This is the body of a 10 µl syringe: the user reads the liquid through it in 0.2 µl steps, and a wire piston slides 54.1 mm back from the zero line, with wires stocked at 0.482, 0.483 and 0.484 mm for a diametral play of 0.003 mm. Measured from the zero line, a 0.63 mm needle comes in from the front and must end exactly there, glued and centred; a cap with a 45° conical seat, 5.9 mm wide at its mouth, has that mouth 6.8 mm in front; and a finger flange with a 6.7 mm socket and a 1.4 mm hole has its socket floor 74.2 mm behind. The outside sits in a 6.5 mm cradle, the inside sees 7 bar and common solvents, the needle pushes back with 3 N, the wire is often removed and refitted, and 50,000 are needed a year.

Seeing the liquid and resisting solvents call for glass, here borosilicate 3.3. Heavy capillary is shrunk onto a lapped mandrel, which holds the bore at 0.486 ±0.001 mm; over 54.1 mm that encloses 10.0 µl. The mandrel also forms the rear funnel, 1.4 mm wide and 1.1 mm deep, including a 1 mm throat radius to lead the wire in.

From the front, a 0.7 mm pocket leaves 0.035 mm of glue round the needle. Its 118° floor catches the needle's rim at the zero line and keeps glue out of the bore. A 45° well, 1.8 mm at its mouth, holds the epoxy supply. Chamfers of 0.5 mm protect both ends, centre the cap and leave room for spare glue at the flange.

The 51 scale lines are fired enamel. They are drawn 0.05 mm deep to place them, but they are never cut into the glass.

The model, in build123d:

```python
"""Barrel."""

from math import radians, tan
from build123d import *

STROKE = 54.1  # 10 µl
DIVISIONS = 50  # of 0.2 µl
TICK_R = 0.2
TICK_DEPTH = 0.05
FINE_TICK = (-18, 8)
MEDIUM_TICK = (-48, 8)
LONG_TICK = (-60, 80)
BARREL_D = 6.5  # autosampler cradle
BARREL_FRONT = -7
BARREL_REAR = 74.2  # inside the flange
BARREL_CHAMFER = 0.5  # centres the cap in front, and takes up the flange's spare glue behind
BORE_D = 0.486  # shrunk on a mandrel to ±0.001: with its wire it delivers 9.93 to 10.02 µl over the stroke
POCKET_D = 0.7  # for the needle, with its glue gap
POCKET_SLOPE = tan(radians(90 - 118 / 2))  # of the floor, which the drill's point leaves
WELL_D = 1.8  # leads the needle in dry, then holds the epoxy that wicks down round it
FUNNEL_D = 1.4  # fire-polished lead-in for the wire
FUNNEL_DEPTH = 0.8
THROAT_R = 1  # from the funnel into the bore
NEEDLE_D = 0.63
POCKET_END = (NEEDLE_D - POCKET_D) / 2 * POCKET_SLOPE
BORE_START = (NEEDLE_D - BORE_D) / 2 * POCKET_SLOPE


def ticks():
    """Place and span of each tick: long at even microlitres, medium at odd ones, fine between."""
    return [(i * STROKE / DIVISIONS, FINE_TICK if i % 5 else MEDIUM_TICK if i % 10 else LONG_TICK)
            for i in range(DIVISIONS + 1)]


radius = BARREL_D / 2
throat = (BORE_D / 2, BARREL_REAR - FUNNEL_DEPTH)
with BuildPart() as barrel:
    with BuildSketch(Plane.XZ.rotated((0, 0, 180))) as section:
        Polygon((WELL_D / 2, BARREL_FRONT), (radius, BARREL_FRONT), (radius, BARREL_REAR), (FUNNEL_D / 2, BARREL_REAR),
                throat, (BORE_D / 2, BORE_START), (POCKET_D / 2, POCKET_END),
                (POCKET_D / 2, BARREL_FRONT + (WELL_D - POCKET_D) / 2), align=None)
        fillet(section.vertices().sort_by_distance((*throat, 0))[0], THROAT_R)
        chamfer(section.vertices().group_by(Axis.X)[-1], BARREL_CHAMFER)
    revolve(axis=Axis.Z)
    for start, end in (FINE_TICK, MEDIUM_TICK, LONG_TICK):
        with BuildSketch(Plane.XZ.rotated((0, 0, start))):
            with Locations([(radius - TICK_DEPTH + TICK_R, z) for z, span in ticks() if span == (start, end)]):
                Circle(TICK_R)
        revolve(axis=Axis.Z, revolution_arc=end - start, mode=Mode.SUBTRACT)

result = barrel.part
```
